Design the lower plate of a small carriage that runs on a curved track and holds a person's arm in a pivoting cuff.

Datum: a point 219 mm from the track's centre; x outward, y forward. Below the plate, three wheels on M5 screws grip the track: two at x 10.4, y ±48.8, which locate the carriage, and one at x −43.5, y 0, which has to be set against the track's inner edge. The cuff's Ø6 trunnion turns at x 0, y 8. An M5 screw holds a post at x 0, y 71.6. A magnet, Ø10 × 3, sits at x −14, y 0, and mustn't stand proud on either side.

Rubber buffers end the travel; they must meet the plate at y ±30, near x −26, with 56 N. The cuff may load the plate with 85 N. The plate serves both arms. 4 a year.

Flat 6061-T6, 3 mm thick, is as thick as the magnet, so the magnet glues in flush. The outline is laser-cut, and the holes that locate something are reamed.

The two outer wheels fix where the carriage runs, so their holes are 5.1 mm, close on the M5 screws. The inner wheel's hole is 5.5 mm, which lets it shift by about a quarter millimetre against the track's edge before it is tightened. The trunnion has a plain Ø6 bearing hole.

The inner part of the plate has straight, parallel sides at y ±30, and these are the stop faces. Outward of them it widens to ±56 mm, to surround the two wheel screws. At the front a nose runs out to y 85 for the post. All corners have a 6 mm radius, since the plate works close to the wearer's arm. Being flat and plain on both faces, it is simply turned over for the other arm.

The model, in CadQuery:

```python
"""Under plate."""

import math
import cadquery as cq

SWIVEL_LIMIT = 15
SHEET_T = 3
ARC_R = 224
ARC_W, END_PLATE_L = 38, 158
END_Y = ARC_R - ARC_W / 2
RAIL_H = 24
RAIL_Z = END_PLATE_L / 2 - RAIL_H / 2
LOWER_Z = -75
CUFF_R = ARC_R - 5
SWIVEL_Y = 8
CUFF_NOSE = 6
CUFF_PLAY = 0.8
PLATE_GAP = 4  # between a carriage plate and its arc
UPPER_Z = RAIL_Z - RAIL_H / 2 - PLATE_GAP - SHEET_T / 2
UNDER_Z = LOWER_Z + SHEET_T + PLATE_GAP + SHEET_T / 2
POST_D, POST_L = 10, UPPER_Z - UNDER_Z - SHEET_T
SLEEVE_D = 6
SLEEVE_FLANGE_T = 5.7
CUFF_H = POST_L - 2 * SLEEVE_FLANGE_T - CUFF_PLAY
POST_Y = SWIVEL_Y + (CUFF_NOSE + (CUFF_H + POST_D) / 2) / math.cos(math.radians(SWIVEL_LIMIT))  # the post is the cuff's stop
GROOVE_D = 21
GUIDE_ANGLE = 12
GUIDE_R = ARC_R + GROOVE_D / 2
OUTER_GUIDES = [(GUIDE_R * math.cos(math.radians(GUIDE_ANGLE)) - CUFF_R, k * GUIDE_R * math.sin(math.radians(GUIDE_ANGLE))) for k in (1, -1)]
INNER_GUIDE = (ARC_R - ARC_W - GROOVE_D / 2 - CUFF_R, 0)
UNDER_HALF_W, MAGNET_D, MAGNET_X = 30, 10, END_Y - CUFF_R
NOSE_Y = 85
UNDER_OUTLINE = [(-54, -UNDER_HALF_W), (-12, -UNDER_HALF_W), (1, -56), (21, -56), (21, 56), (8, NOSE_Y), (-9, NOSE_Y), (-12, UNDER_HALF_W), (-54, UNDER_HALF_W)]
OUTLINE_R = 6
CLEAR = {2.5: 2.9, 3: 3.4, 4: 4.5, 5: 5.5}
SCREW_BORE = {3: 3.1, 5: 5.1}  # holes that fit closely on a screw

UNDER_HOLES = {CLEAR[5]: [(0, POST_Y), INNER_GUIDE], SCREW_BORE[5]: OUTER_GUIDES, SLEEVE_D: [(0, SWIVEL_Y)], MAGNET_D + 0.1: [(MAGNET_X, 0)]}

plate = (
    cq.Workplane("XY")
    .polyline(UNDER_OUTLINE)
    .close()
    .extrude(SHEET_T / 2, both=True)
    .edges("|Z")
    .fillet(OUTLINE_R)
)
for d, spots in UNDER_HOLES.items():
    plate = plate.faces(">Z").workplane(origin=(0, 0, 0)).pushPoints(spots).hole(d)

result = plate
```
